The middle pulley of a drill press's belt drive needs a fixed axle on its swing arm. Take z in mm upward from the top of the arm's boss.

The boss is 22 in diameter and 20 high, and is tapped M12 right through. The pulley turns on two 6201 bearings, at z 7 to 17 and z 30 to 40. Their inner rings stand still and must slide on by hand; a spacer parts the outer rings only. Below z 7 the pulley leaves a hole of 27 round the axle.

With the belts on their worst steps, one pulls with 225 N at z 37.5 and the other with 153 N nearly the opposite way at z -1.5. Together they bend the axle with about 9 N m at z 0. Seen from above the pulley turns clockwise, at up to 2,860 rpm. It must never work loose. Make 10,000 yearly.

A cantilevered axle in a thread stays tight only if its seat never lifts. I therefore give the stud a hexagon, 18 mm across flats and 5 mm high, that is screwed down hard on the boss.

Tightened to 40 N m, the M12 thread pulls with about 40 / (0.2 x 0.012) = 16.7 kN. The seat would start to lift at 16.7 kN x 3.2 mm = 53 N m, against 9 from the belts. In the 9.4 mm relief under the hexagon this preload means 240 MPa. Bearing drag also turns the stud in its tightening direction.

It is turned from hexagon bar in free-cutting steel. The hexagon's corners measure 21 mm and stay clear of the pulley's 27 mm hole.

Above it, a 16 mm shoulder meets only the lower bearing's inner ring. The 11.99 mm seat is ground so that both rings slide on, and a circlip groove at z 40 keeps them there.

The part in FreeCAD (millimetres):

```python
"""Pulley stud. Screwed down hard on the arm's boss by its hexagon; the pulley turns the way that tightens it. Origin: under the hexagon."""

import FreeCAD as App
import Part
from FreeCAD import Vector
from math import cos, pi, sin

BEARING_FIT = 0.01
LEAD_IN = 0.5
FLATS = {3: 5.5, 4: 7, 5: 8, 6: 10, 8: 13, 10: 16, 12: 18, 16: 22, 20: 27}
B6201 = (12, 32, 10)
SHAFT_CLIP = (11.5, 16, 1)
CLIP_PLAY = 0.1
PULLEY_Z = 745
ARM_Z = 733
ARM_BOSS_H = 20
STUD_THREAD = 19
STUD_RELIEF = (9.4, 3)
STUD_HEXAGON = 5
IDLER_BEARING_H = (15, 38)
STUD_D = 16
STUD_TIP = 3.5
IDLER_CLIP_H = IDLER_BEARING_H[1] + B6201[2]
STUD_Z = ARM_Z + ARM_BOSS_H
STUD_CLIP = PULLEY_Z - STUD_Z + IDLER_CLIP_H


def turned(profile):
    """Revolves (radius, z) points about z."""
    points = [Vector(r, 0, z) for r, z in profile]
    half = Part.Face(Part.makePolygon(points + points[:1]))
    return half.revolve(Vector(0, 0, 0), Vector(0, 0, 1), 360)


def shaft_profile(start, *steps, lead=LEAD_IN):
    """The (radius, z) corners of a shaft; each step is a diameter and the z at which it ends. Lead chamfers its ends."""
    profile = [(0, start), (steps[0][0] / 2 - lead, start), (steps[0][0] / 2, start + lead)]
    for (d, z), (next_d, _) in zip(steps, steps[1:]):
        profile += [(d / 2, z), (next_d / 2, z)]
    d, end = steps[-1]
    return profile + [(d / 2, end - lead), (d / 2 - lead, end), (0, end)]


def stepped(start, *steps):
    return turned(shaft_profile(start, *steps))


def neck(d, zs):
    """A groove round z, down to a diameter."""
    return turned([(d / 2, zs[0]), (2 * d, zs[0]), (2 * d, zs[1]), (d / 2, zs[1])])


def hexagon_profile(flats, height):
    r, edge = flats / 2, 0.06 * flats
    return [(0, 0), (r - 0.05, 0), (1.16 * r, edge), (1.16 * r, height - edge), (r - 0.05, height), (0, height)]


def hexagon(flats, height):
    """A chamfered hexagon on z = 0."""
    r = flats / 2 / cos(pi / 6)
    corners = [Vector(r * cos(k * pi / 3), r * sin(k * pi / 3), 0) for k in range(6)]
    outline = Part.Face(Part.makePolygon(corners + corners[:1]))
    return outline.extrude(Vector(0, 0, height)).common(turned(hexagon_profile(flats, height)))


def stud_steps():
    """The thread, the shoulder for the lower bearing and the g6 seat on which the standing rings slide."""
    return [(12, 0), (STUD_D, PULLEY_Z - STUD_Z + IDLER_BEARING_H[0]), (B6201[0] - BEARING_FIT, STUD_CLIP + STUD_TIP)]


stud = hexagon(FLATS[12], STUD_HEXAGON)
stud = stud.fuse(stepped(-STUD_THREAD, *stud_steps())).removeSplitter()
stud = stud.cut(neck(STUD_RELIEF[0], (-STUD_RELIEF[1], 0)))
stud = stud.cut(neck(SHAFT_CLIP[0], (STUD_CLIP, STUD_CLIP + SHAFT_CLIP[2] + CLIP_PLAY)))

result = stud.removeSplitter()
Part.show(result)
```
